- Fills the 2.5 mm gap between a quadcopter's floor plate and the arm that is clamped above it.
- Above: a 25 mm square tube with 2 mm walls. Inside it, 8 mm posts press on its lower wall at each clamp screw.
- Along the arm, from the motor's axis: M3 screws at 340, 360 and 383 mm; the floor's edge at 323 mm; the tube's end at 392 mm.
- Cheeks on the tube's sides leave 25 mm of width.
- Each screw clamps with 1,500 N. The clamp mustn't settle, or the arm works loose.
- 1,200 a year, and light.

A clamp that mustn't settle rules out plastic packing, so the pad is metal: 6061-T6 sheet, 2.5 mm thick to fill the gap, laser-cut and anodised.

Metal is needed only where force comes down: under the tube's side walls and under the posts. A 3.5 mm rim follows the walls, and a 10 mm strip crosses the pad under the middle screw, wider than the 8 mm post. Two windows, 13 and 10 mm long and 17.6 mm wide, take out most of the rest. The last 12 mm before the floor's edge stay solid: a third window there, inside the same rim, would save about 1 g.

The pad is 67 mm long, from the floor's edge to 2 mm short of the tube's end, so it supports the whole clamped length. At 24.6 mm wide it has 0.2 mm of play to each cheek. Three 3.2 mm holes pass the screws.

The part in FreeCAD (millimetres):

```python
"""Root pad."""

import FreeCAD as App
import Part
from FreeCAD import Vector

SHEET = 2.5
M3_CLEAR = 3.2
ROOT_POSTS, LEG_BOLT = (-383, -360), -340
UPRIGHTS = (*ROOT_POSTS, LEG_BOLT)
ROOT_CHEEK_END = -323
ROOT_CHEEK_R = 3
PAD_IN, PAD_W, PAD_RIM, PAD_BOSS = -390, 24.6, 3.5, 10  # packing under the tube's side walls and posts


def rounded_plate(x0, x1, width):
    plate = Part.makeBox(x1 - x0, width, SHEET, Vector(x0, -width / 2, 0))
    corners = [e for e in plate.Edges if abs(e.CenterOfMass.z - SHEET / 2) < 1e-6]
    return plate.makeFillet(ROOT_CHEEK_R, corners)


pad = rounded_plate(PAD_IN, ROOT_CHEEK_END, PAD_W)
cuts = [Part.makeCylinder(M3_CLEAR / 2, SHEET, Vector(s, 0, 0)) for s in UPRIGHTS]
for a, b in zip(UPRIGHTS, UPRIGHTS[1:]):
    cuts.append(rounded_plate(a + PAD_BOSS / 2, b - PAD_BOSS / 2, PAD_W - 2 * PAD_RIM))
for c in cuts:
    pad = pad.cut(c)

result = pad
Part.show(result)
```
